- End cap for the wiping bar that a cleaning robot trails along walls. It closes the bar and shields the end of the pad. It sits on the bar's right end, as seen looking forward, which runs along the wall.
- Datum: the bar's end face, at the middle of its width; heights are from the floor.
- Bar: rectangular tube, 60 mm front to rear and 20 mm high, top at 78 mm. A 2.3 mm pilot hole in its front face, 10 mm from the end and at mid-height, takes a 2.9 mm screw.
- Pad: 56 mm wide, hangs under the bar to the floor and ends 1 mm short of the bar's end. Its sole runs from 15 mm ahead to 4 mm behind the middle; from there it rises at 40° in front and 25° behind.
- It must slide over 5 mm floor strips in both directions, and rub along skirting boards without marking them.
- The bar comes off its arms if the tip catches with about 50 N.
- Quantity: 250 a year, white.

This cap touches walls and floor strips, so it should be smooth, tough and slightly yielding. PA12 does that. Laser sintering makes the thin box without a tool, and the nylon stays its natural white. Sintered faces are grainy and would scuff paint, so the caps are tumbled smooth before they are fitted.

It is a box with 2 mm walls, open toward the bar and below. It slides 22 mm over the bar's end with 0.25 mm of play at front, rear and top, which leaves room for adhesive. A 3.4 mm hole in the front wall lines up with the pilot hole, and the screw keeps the cap on if the bond fails.

The end wall reaches down beside the pad to 3 mm above the floor, so the pad does the wiping and the cap doesn't scrape. Its lower edge copies the pad's ramps, 40° in front and 25° behind; the front and rear walls end about 16 mm above the floor. A 5 mm strip therefore meets a slope in either direction and lifts the mop. The outer end has its edges rounded by 1.5 mm, so that it glides along a skirting board.

The model, in CadQuery:

```python
"""Right mop cap, the mirror image of the left one. The bar's end face is at x = -22, its top at z = 0 and the floor at z = -78; the front is -y."""

import math
import cadquery as cq


def tan(a):
    return math.tan(math.radians(a))


MOP_BAR = (60, 20, 2)
MOP_TOP = 78
MOP_CAP = 24
MOP_CAP_WALL = 2
MOP_SOLE, MOP_RAMPS = (-15, 4), (40, 25)  # pad and caps rise at these angles before and behind their sole, and ride over a sill either way with about 10 N

MOP_CAP_PLAY = 0.25
MOP_CAP_HEM = 3 - MOP_TOP


def mop_sole(half, z):
    """The corners of the sole at this height, and of its two ramps."""
    (front, rear), (lead, trail) = MOP_SOLE, MOP_RAMPS
    return [(-half, z + (half + front) * tan(lead)), (front, z), (rear, z), (half, z + (half - rear) * tan(trail))]


def make_left_mop_cap():
    """Open toward the bar at x = 0, whose top is z = 0; it reaches down beside the pad, and follows its ramps."""
    inner, top = MOP_BAR[0] / 2 + MOP_CAP_PLAY, MOP_CAP_WALL + MOP_CAP_PLAY
    half = inner + MOP_CAP_WALL
    cap = (
        cq.Workplane("YZ")
        .polyline(mop_sole(half, MOP_CAP_HEM) + [(half, top), (-half, top)])
        .close()
        .extrude(MOP_CAP)
        .edges("|X and >Z")
        .fillet(2.5)
        .faces(">X")
        .edges()
        .fillet(1.5)
    )
    cavity = (
        cq.Workplane("XY", origin=(0, 0, MOP_CAP_HEM))
        .box(MOP_CAP - MOP_CAP_WALL, 2 * inner, top - MOP_CAP_WALL - MOP_CAP_HEM, centered=(False, True, False))
    )
    bore = (
        cq.Workplane("XZ", origin=(0, -half, 0))
        .center(MOP_CAP / 2, -MOP_BAR[1] / 2)
        .circle(3.4 / 2)
        .extrude(-MOP_CAP_WALL)
    )
    return cap.cut(cavity).cut(bore)


result = make_left_mop_cap().mirror("YZ")
```
